Between a thin steel rotor shaft and a toy propeller there has to be a drive piece that stays on the shaft while owners change propellers.

Measure heights from the top of the shaft's flange.

- Shaft: flange 3.4 mm across; above it a knurl 1.85 mm over the crests and 4.9 mm long.
- Propeller: seats at 10.4 mm. Its hub reaches down to 1.2 mm, and its bore is 4.0 mm at the seat, widening by 0.7° a side downward. The top 4.3 mm has two flats, 3.05 mm apart at the seat.
- A 1.4 x 5 tapping screw holds the propeller down through 1 mm of hub.
- Torque: up to 12 mN m. Upward pull: 0.5 N. Speed: 5,800 rpm.
- The propeller must not rock.
- Needed: 400,000 a year.

The piece must grip a knurl, take a screw thread and see many propeller changes. Acetal is tough and springy enough for all three, and moulds to close sizes.

It is a stem 10.4 mm high and 3.9 mm across at the top, with the same 0.7° draft as the hub, so the two fit along their length. Two flats at the top, 3.1 mm apart, are 0.05 mm wider than the hub's, so they wedge and stop it rocking. At 12 mN m they bear about 3 MPa.

From below, a 1.75 mm bore goes over the knurl, whose crests are 0.1 mm tight. It is 5.2 mm deep, so the foot meets the flange before the shaft meets the bore's end. The foot is 5 mm across and 1 mm high, and stays 0.2 mm clear of the hub, so the propeller seats only on the stem's top.

A 1.1 mm hole from above takes 4 mm of the screw.

CAD program (CadQuery, mm):

```python
"""Shaft collar."""

import math
import cadquery as cq

SLIGHT_DRAFT = 0.7  # on bosses, ribs and tubes
LEAD_IN = 0.3
PILOT_D = 1.1
GRIP = 1  # plastic under a head: it leaves two diameters of full thread in the boss
TUBE_TOP = 13
BUSH_FLANGE_H = 0.6
FLANGE_PLAY = 0.1
SHAFT_Z = TUBE_TOP + BUSH_FLANGE_H + FLANGE_PLAY
SHAFT_FLANGE_H = 0.6
KNURL_D, KNURL_L, KNURL_BITE = 1.85, 4.9, 0.1  # over the crests, which alone are tight in the collar
COLLAR_Z = SHAFT_Z + SHAFT_FLANGE_H  # it is pressed home on the flange
COLLAR_D, COLLAR_FOOT_D, COLLAR_FOOT_H, COLLAR_FLATS, COLLAR_FLAT_H = 3.9, 5, 1, 3.1, 4.5
PROP_Z = 27
HUB_SINK = 1.3
COLLAR_TOP = PROP_Z - HUB_SINK - GRIP


def post(x, y, d, start, end, draft=SLIGHT_DRAFT):
    """A boss or core pin that is d across at its end and grows toward its start."""
    length = abs(end - start)
    base_r = d / 2 + length * math.tan(math.radians(draft))
    cone = cq.Solid.makeCone(base_r, d / 2, length, cq.Vector(x, y, start), cq.Vector(0, 0, end - start))
    return cq.Workplane(obj=cone)


def collar_key(play, bottom):
    """The collar's stem with its two flats, up to z = 0. The play is round the stem only: the flats wedge in the hub, so that it can't rock under its screw."""
    y, depth = COLLAR_FLATS / 2 - play / 2, COLLAR_FLAT_H - 4 * play
    flat = (
        cq.Workplane("YZ")
        .polyline([
            (y, 0),
            (y + depth * math.tan(math.radians(SLIGHT_DRAFT)), -depth),
            (y + COLLAR_D, -depth),
            (y + COLLAR_D, 0),
        ])
        .close()
        .extrude(COLLAR_D, both=True)
    )
    return post(0, 0, COLLAR_D + 2 * play, bottom, 0).cut(flat).cut(flat.mirror("XZ"))


height = COLLAR_TOP - COLLAR_Z
collar = (
    collar_key(0, -height)
    .translate((0, 0, height))
    .faces(">Z").edges().chamfer(LEAD_IN)
    .union(cq.Workplane("XY").circle(COLLAR_FOOT_D / 2).extrude(COLLAR_FOOT_H))
    .faces(">Z").workplane(origin=(0, 0, 0))
    .hole(PILOT_D)
    .faces("<Z").workplane(origin=(0, 0, 0))
    .cskHole(KNURL_D - KNURL_BITE, KNURL_D + LEAD_IN, 60, KNURL_L + LEAD_IN)
)

result = collar
```
